Equipment trays in an underwater vehicle are fixed at one end only. This part steadies the free end inside the hull tube, so that it does not swing when the vehicle is carried. The same part serves four bays: forty a year.

Positions are from the tube's axis.
- The tube's bore is 177.8 mm. It slides over the part at assembly and must not be scratched.
- The tray ends in an upright tab, 48 mm wide, with two M4 threads 14 mm to either side, 48 mm down.
- The share of the heaviest tray is 40 N.
- In one bay, fittings project from the tube and must pass the part as the tube slides. At the crown they reach in to 83 mm, and their leads run 66 mm up, within 15 mm of the middle. On each side, 30 degrees below horizontal, a 10 mm stub reaches in to 86 mm and its 4 mm lead lies at 73 mm.
- Power and data cables pass through the middle.

The part rubs on an anodised bore, so it is acetal, which slides dry and does not scratch. One flat outline does the whole job: it is laser-cut from 9.53 mm sheet, and the two screw holes are drilled.

It is 176.4 mm across, which leaves 0.7 mm all round. The tube slides on easily and the tray can drop no further than that. Below a line 40 mm under the axis the disc has no window. There it bolts to the tab and carries the 40 N straight down into the bore.

Above that line only a rim about 16 mm wide remains round a large window for cables. A mouth 40 mm wide at the top clears the crown fittings and their leads. Two slots, 16 mm wide, run in from the edge at 30 degrees below horizontal for the side stubs. Material 10 mm wide is kept round each slot's inner end, so that the rim is not cut through.

The model, in build123d:

```python
"""End disc."""

from functools import cache
from math import cos, radians, sin
from typing import NamedTuple
from build123d import *

HULL_R = 100
SONAR_ANGLES = (-30, 210)
TAB_SCREW_Z = -48
REAR_SCREW_Y = 14
DISC_R, DISC_T, DISC_BORE_R, DISC_SILL, DISC_MOUTH, DISC_NOTCH, DISC_BRIDGE_R = 88.2, 9.53, 72, -40, 40, 16, 18
SONAR_LEAD_R = 73
CLEAR = {2: 2.4, 3: 3.4, 4: 4.5, 5: 5.5, 6: 6.6}


def polar(r, angle):
    return -r * cos(radians(angle)), r * sin(radians(angle))


def outline(points, plane=Plane.XY):
    with BuildSketch(plane) as sketch:
        with BuildLine():
            Polyline(*points, close=True)
        make_face()
    return sketch.sketch


class Drilled(NamedTuple):
    """Like holes that are drilled in a jig; depth is that of the full diameter."""
    places: list
    d: float
    depth: float
    tap: float = 0
    thread: float = 0
    countersink: float = 0
    reamed: bool = False


def drill(*groups):
    for holes in groups:
        r, mouth = holes.d / 2, (holes.tap or holes.d) / 2
        side = [(mouth, 1), (mouth, -holes.thread), (r, -holes.thread)] if holes.tap else [(r, 1)]
        if holes.countersink:
            side = [(holes.countersink / 2, 1), (holes.countersink / 2, 0), (r, r - holes.countersink / 2)]
        section = [(0, 1), *side, (r, -holes.depth), (0, -holes.depth - 0.6 * r)]
        bit = revolve(outline(section, Plane.XZ), Axis.Z, mode=Mode.PRIVATE)
        with Locations(*holes.places):
            add(bit, mode=Mode.SUBTRACT)


DISC_HOLES = Drilled([Pos(y, TAB_SCREW_Z, DISC_T) for y in (-REAR_SCREW_Y, REAR_SCREW_Y)], CLEAR[4], DISC_T + 1)


@cache
def end_disc_outline():
    with BuildSketch() as window:
        Circle(DISC_BORE_R)
        with Locations((0, DISC_SILL)):
            Rectangle(2 * DISC_R, DISC_R, align=(Align.CENTER, Align.MAX), mode=Mode.SUBTRACT)
        with Locations(*[polar(SONAR_LEAD_R, a) for a in SONAR_ANGLES]):
            Circle(DISC_BRIDGE_R, mode=Mode.SUBTRACT)
    with BuildSketch() as sketch:
        Circle(DISC_R)
        add(window.sketch, mode=Mode.SUBTRACT)
        # Its mouth and notches pass the fittings that reach into the centre bay, and their leads.
        Rectangle(DISC_MOUTH, HULL_R, align=(Align.CENTER, Align.MIN), mode=Mode.SUBTRACT)
        with Locations(*[Location(polar(DISC_R, a), -a) for a in SONAR_ANGLES]):
            SlotCenterToCenter(2 * (DISC_R - SONAR_LEAD_R), DISC_NOTCH, mode=Mode.SUBTRACT)
    return sketch.sketch


@cache
def make_end_disc():
    with BuildPart() as disc:
        extrude(end_disc_outline(), amount=DISC_T)
        drill(DISC_HOLES)
    return disc.part


result = make_end_disc()
```
